Rental robots come back muddy and scraped. This part covers the inner half of the front left wheel and fills the line between the front trim and a box at mid-length.

Datum: x to the left from the centreline, y rearward from mid-axles, z from the ground, in mm.

Requirements:
- Fixes to the body's side at x 165, with 4.2 tapping screws from inside at y -380, -290 and -180, z 385, entering 12 deep.
- Tyre: radius 175 about y -260, z 175, from x 220 to 300. It does not steer or spring.
- The deck's edge overhangs to x 176, and its lip comes down to z 412.9.
- Front trim: its outer edge runs from (165, 425) to (190, 349) in x and z, and it reaches from the body's front, at y -425, forward to y -476.
- Mid box: begins at y -148, where it is 60 wide from the body.
- Stands knees, stones and sun, and is replaced alone.
- 100 a year.

With no steering or springs, the tyre's top stays at z 350 and the cover can sit close. Its lower edge is at z 357, a gap of 7 mm under the outer skirt. Packed mud can rub there; I accept that for a low deck line.

The shell is 3 mm thick and open below. It reaches out to x 261, with a top that falls from 412.5 to 405 mm so rain runs off. A V-groove 11 mm deep runs along the outer face and folds the skin, which stiffens the long edge. Slanted facets meet the front trim, and the tail narrows to the mid box, with 0.3 mm seams.

That shape differs at each end, and 100 a year would not repay a mould, so it is printed in PA12 and painted.

Three 11 mm bosses, 16 mm long, take the screws. From each, a 2 mm gusset rises to the top skin, so a knee on the fender loads the bosses and not just the thin back wall.

The part in CadQuery (millimetres):

```python
"""Front left fender."""

import cadquery as cq

PILOT = {2.9: 2.3, 4.2: 3.3, 4.8: 3.8}  # holes for tapping screws
SEAM = 0.3
WALL = 3  # plastic covers
BOSS_D = 11
BOSS_H = 16
THIN = 2
TUB_X = 165
TUB_FRONT = -425
DECK_Z, DECK_X, DECK_DRIP = 425, 166, 10
NOSE_Y = -459
BROW_Y = -432
BROW_Z = 403
BEZEL_CHEEK = (190, -476, 349)
FENDER_X, FENDER_TOP, FENDER_EDGE, FENDER_Z = 261, 412.5, 405, 357
FENDER_GROOVE, FENDER_LIP = (250, 381), 4
FENDER_CORNER = -399
FENDER_END = -198
WAIST_X = 225
WAIST_Y = 148
FENDER_SCREW_Z = 385
FRONT_FENDER_SCREWS = (-380, -290, -180)
FENDER_RIB_X = 210


def at_x(x):
    return cq.Workplane("YZ", origin=(x, 0, 0))


def at_y(y):
    """Sketches on it are in (x, z); its normal points forward."""
    return cq.Workplane("XZ", origin=(0, y, 0))


def facet(a, b, c, inside, sunk=0):
    """The plane through three points, facing away from a point inside, and sunk below them."""
    a, b, c = cq.Vector(a), cq.Vector(b), cq.Vector(c)
    normal = (b - a).cross(c - a).normalized()
    if normal.dot(a - cq.Vector(inside)) <= 0:
        normal = normal * -1
    return cq.Plane(a - normal * sunk, b - a, normal)


SHOULDER_X = DECK_X + DECK_DRIP + 1


def shoulder_z(x):
    return FENDER_TOP + (FENDER_EDGE - FENDER_TOP) * (x - SHOULDER_X) / (FENDER_X - SHOULDER_X)


def fender_body(start, end, facets, sunk=0):
    """The grooved section from start to end, trimmed by facets; sunk, it is the room inside, open below."""
    section = [(TUB_X + sunk, FENDER_Z - sunk), (FENDER_X - sunk, FENDER_Z - sunk), (FENDER_X - sunk, FENDER_Z + FENDER_LIP),
               (FENDER_GROOVE[0] - 1.2 * sunk, FENDER_GROOVE[1]), (FENDER_X - sunk, FENDER_EDGE - FENDER_LIP), (FENDER_X - sunk, FENDER_EDGE - sunk),
               (SHOULDER_X, FENDER_TOP - sunk), (TUB_X + sunk, FENDER_TOP - sunk)]
    body = at_y(start + sunk).polyline(section).close().extrude(-(end - start - 2 * sunk))
    for corners in facets:
        plane = facet(*corners, (SHOULDER_X, (start + end) / 2, FENDER_SCREW_Z), sunk)
        body = body.cut(cq.Workplane(plane).rect(2000, 2000).extrude(1000))
    return body


def bezel_room(more):
    """What the front trim, here called the bezel, takes from the fender."""
    cheek_x, _, cheek_z = BEZEL_CHEEK
    section = [(0, DECK_Z), (TUB_X + more, DECK_Z), (cheek_x + more, cheek_z), (0, cheek_z)]
    return at_y(TUB_FRONT + more).polyline(section).close().extrude(80)


corner, brow = (FENDER_X, FENDER_CORNER, FENDER_EDGE), (TUB_X + 7, NOSE_Y + 5, BROW_Z - 5)
facets = [(corner, brow, BEZEL_CHEEK), (corner, brow, (TUB_X + 3, BROW_Y - 2, FENDER_TOP)),
          ((FENDER_X, FENDER_END, 0), (FENDER_X, FENDER_END, 1), (WAIST_X, -WAIST_Y, 0))]
screws = [(y, FENDER_SCREW_Z) for y in FRONT_FENDER_SCREWS]

room = fender_body(BEZEL_CHEEK[1], -WAIST_Y - SEAM, facets, WALL).cut(bezel_room(SEAM + WALL))
fender = fender_body(BEZEL_CHEEK[1], -WAIST_Y - SEAM, facets).cut(bezel_room(SEAM)).cut(room)

# Bosses that stand on the plane, along its normal.
fender = fender.union(at_x(TUB_X).pushPoints(screws).circle(BOSS_D / 2).extrude(BOSS_H))

# Gussets from each screw's boss up to the skin.
for y, z in screws:
    section = [(TUB_X + 1, z), (TUB_X + BOSS_H, z), (FENDER_RIB_X, shoulder_z(FENDER_RIB_X) - 1), (SHOULDER_X, FENDER_TOP - 1), (TUB_X + 1, FENDER_TOP - 1)]
    fender = fender.union(at_y(y).polyline(section).close().extrude(THIN / 2, both=True))

fender = fender.cut(at_x(TUB_X).pushPoints(screws).circle(PILOT[4.2] / 2).extrude(BOSS_H - 1))

result = fender
```
